- Downward half of a hollow elbow that leads cables and hoses from a hanging energy chain into a moving ram.
- Datum: the point where the two halves' axes cross.
- The level half is a square tube, 100 × 100 with 3 mm walls, and comes from the ram.
- Below, a square plate, 100 × 100, carries the chain's end bracket and has a 68 hole for the lines.
- The lines form a bundle up to 64 across that turns the corner at a radius of 48. It should run straight for 40 or more before the plate.
- The chain and lines pull with about 150 N.
- 40 a year.

A smooth inside and one continuous outline call for the same tube as the level half: 100 × 100 × 3 in S235. It is sawn, welded and painted.

The top is mitred at 45° and the bottom is cut square. On its axis the piece is 95 long. The bend takes 48 of that, which leaves 47 of straight run above the plate.

The mitre makes the outer wall 145 long and the inner one 45. The short wall still leaves room for a torch between the two seams.

At 150 N the wall is hardly loaded; 3 mm is there to match its neighbour, so that the mitre's edges meet and weld without burning through one side.

CAD program (CadQuery, mm):

```python
"""Elbow drop. The origin is the middle of its square-cut lower end, 95 below the point where the axes cross; z points up and x away from the ram."""

import cadquery as cq

ELBOW = (100, 100, 3)
ELBOW_DROP = 95


def tube(section, length):
    """A hollow section along z, with corners of twice its wall."""
    w, h, wall = section
    bore = (
        cq.Workplane("XY")
        .rect(w - 2 * wall, h - 2 * wall)
        .extrude(length)
        .edges("|Z")
        .fillet(wall)
    )
    return (
        cq.Workplane("XY")
        .rect(w, h)
        .extrude(length)
        .edges("|Z")
        .fillet(2 * wall)
        .cut(bore)
    )


length = ELBOW_DROP
w = ELBOW[0]

# the cut goes through z = length on the axis and rises toward +x by 45 degrees
mitre = (
    cq.Workplane("XZ")
    .polyline([(-w, length - w), (w, length + w), (-w, length + w)])
    .close()
    .extrude(w, both=True)
)

result = tube(ELBOW, 2 * length).cut(mitre)
```
